This plate carries a knee brace on the outside of the thigh. Heights are from the middle row of threads in the bracket it is screwed to, up positive, with the plate at the middle one of its seven heights; radii from the thigh's axis.

- Bracket: a flat face at 96 mm, with M5 threads in 7 rows at 13.97 mm. The plate must hold by two screws or more at each of seven heights, one row apart.
- Each screw passes a metal sleeve, 10 mm across and 7 mm long, with a 20 x 1.5 mm flange on the limb side.
- Limb with its foam pad: 77 mm radius.
- Two straps, 25 x 1.5 mm, at -7 and +119 mm. The thigh is 8 mm smaller in radius at the lower one. Both must thread in with the bracket fitted.
- A 12 mm cable is tied on at +84 mm, 30 degrees to the rear.

The thigh pushes with 153 N fore and aft, and with 199 N at the lowest of the seven heights. Keep between -80 and +165 mm. Worn over clothing, indoors; five a year.

The plate is a curved shell with a flat back, printed in PETG: at five a year a mould cannot pay, and the changing thickness costs nothing. It is printed with the flat back on the bed, over supports where the back steps in, with six walls for bending strength.

The shell has 77 mm inside radius, 5 mm wall, 84 mm width and 220 mm length. A spine 44 mm wide stiffens it from end to end, and a 40 mm wide block rises from it to the bracket at 96 mm.

Four holes in one row stand at -4, -2, 1 and 3 grid pitches. This uneven spacing keeps the screw heads clear of the straps and gives two or three screws at every height. Each hole is counterbored from the limb side and leaves 7 mm of plastic, the sleeve's length.

The straps run in tunnels 26 x 2.2 mm, the lower one curved to the smaller thigh. The upper tunnel is open to the outside. The bracket covers the lower one, so that opens towards the leg for threading. A 4.5 mm peg across a small opening takes the cable tie.

CAD program (CadQuery, mm):

```python
"""Thigh plate. x runs up from its lower end, 68 below the bracket's middle row of threads; y runs forward, and z outward from the thigh's axis.

GRID_X and THIGH_X count from the knee axis, Z_TEE and THIGH_Z from the leg-side face of the brace's housing; only their differences matter here.
"""

from math import cos, radians, sin
import cadquery as cq

GRID_DX = 13.97
GRID_X = 138
Z_TEE = -10
THIGH_X, THIGH_L, THIGH_W, THIGH_R, THIGH_T, THIGH_CORNER, THIGH_EDGE = 70, 220, 84, 82, 5, 8, 66
THIGH_Z = -106
SPINE_W, SPINE_TOP, BLOCK_W, BLOCK_FROM, BLOCK_TO = 44, 86, 40, 0, 127
BLOCK_TOP = Z_TEE - THIGH_Z
UPPER_STRAP_X, LOOP_L, LOOP_W, LOOP_TOP, LOOP_WINDOW = 187, 42, 68, 91, 34
LOWER_STRAP_X, LOWER_STRAP_R, LUG_L, LUG_W, LUG_TOP = 61, 74, 43, 76, 83
THIGH_ROWS = (-4, -2, 1, 3)  # none lies under a strap, and at every height two or three meet the grid
THIGH_HOLES = [(GRID_X + k * GRID_DX - THIGH_X, 0) for k in THIGH_ROWS]
LIMITER_D = 10
LIMITER_GRIP = 7
LIMITER_FLANGE = (20, 1.5)
TUNNEL_W = 26
TUNNEL_H = 2.2
PEG_D = 4.5
PEG_L = 5.5
THIGH_PEG_X = 152
THIGH_PEG_ANGLE = 29.8


def polar(r, angle):
    return r * cos(radians(angle)), r * sin(radians(angle))


def across(x, y=0, z=0):
    """A workplane across the plate at x, centred on (y, z)."""
    return cq.Workplane("YZ", origin=(x, y, z))


def strap_tunnel(r, x, z=0):
    return across(x, z=z).circle(r + TUNNEL_H).circle(r).extrude(TUNNEL_W / 2, both=True)


def strap_window(x):
    return across(x, z=LOOP_TOP / 2).rect(LOOP_WINDOW, LOOP_TOP).extrude(TUNNEL_W / 2, both=True)


def raised_pad(x0, x1, width, top, edge):
    """A flat-topped pad on the thigh plate's back, with its long edges rounded."""
    return (
        across(x0, z=top / 2)
        .rect(width, top)
        .extrude(x1 - x0)
        .edges("|X and >Z")
        .fillet(edge)
        .cut(across(0).circle(THIGH_R - THIGH_T / 2).extrude(THIGH_L))
    )


THIGH_PEG = (THIGH_PEG_X, *polar(THIGH_R - THIGH_T / 2, 90 + THIGH_PEG_ANGLE))

# blunts the long edges on the leg side
outline = (
    cq.Workplane("XY", origin=(THIGH_L / 2, 0, THIGH_EDGE))
    .rect(THIGH_L, THIGH_W)
    .extrude(BLOCK_TOP)
    .edges("|Z")
    .fillet(THIGH_CORNER)
)
plate = (
    across(0)
    .circle(THIGH_R)
    .circle(THIGH_R - THIGH_T)
    .extrude(THIGH_L)
    .intersect(outline)
    .union(raised_pad(0, THIGH_L, SPINE_W, SPINE_TOP, 4))
    .union(raised_pad(BLOCK_FROM, BLOCK_TO, BLOCK_W, BLOCK_TOP, 2))
    .union(raised_pad(LOWER_STRAP_X - LUG_L / 2, LOWER_STRAP_X + LUG_L / 2, LUG_W, LUG_TOP, 2))
    .union(raised_pad(UPPER_STRAP_X - LOOP_L / 2, UPPER_STRAP_X + LOOP_L / 2, LOOP_W, LOOP_TOP, 3))
    .cut(strap_tunnel(THIGH_R, UPPER_STRAP_X))
    .cut(strap_tunnel(LOWER_STRAP_R, LOWER_STRAP_X, THIGH_R - LOWER_STRAP_R))
)

upper_window = strap_window(UPPER_STRAP_X).cut(
    across(UPPER_STRAP_X).circle(THIGH_R + TUNNEL_H / 2).extrude(TUNNEL_W, both=True)
)
# opens the lower tunnel on the leg side, to clear it and thread the strap
lower_window = strap_window(LOWER_STRAP_X).intersect(
    across(LOWER_STRAP_X, z=THIGH_R - LOWER_STRAP_R)
    .circle(LOWER_STRAP_R + TUNNEL_H / 2)
    .extrude(TUNNEL_W, both=True)
)
plate = plate.cut(upper_window).cut(lower_window)

plate = plate.cut(across(*THIGH_PEG).circle(PEG_D).extrude(PEG_L / 2, both=True))
plate = plate.union(across(*THIGH_PEG).circle(PEG_D / 2).extrude(PEG_L / 2, both=True))

seats = cq.Workplane("XY").pushPoints(THIGH_HOLES)
plate = plate.cut(seats.circle((LIMITER_D + 0.2) / 2).extrude(BLOCK_TOP))
plate = plate.cut(seats.circle((LIMITER_FLANGE[0] + 1) / 2).extrude(BLOCK_TOP - LIMITER_GRIP, combine=False))

result = plate
```
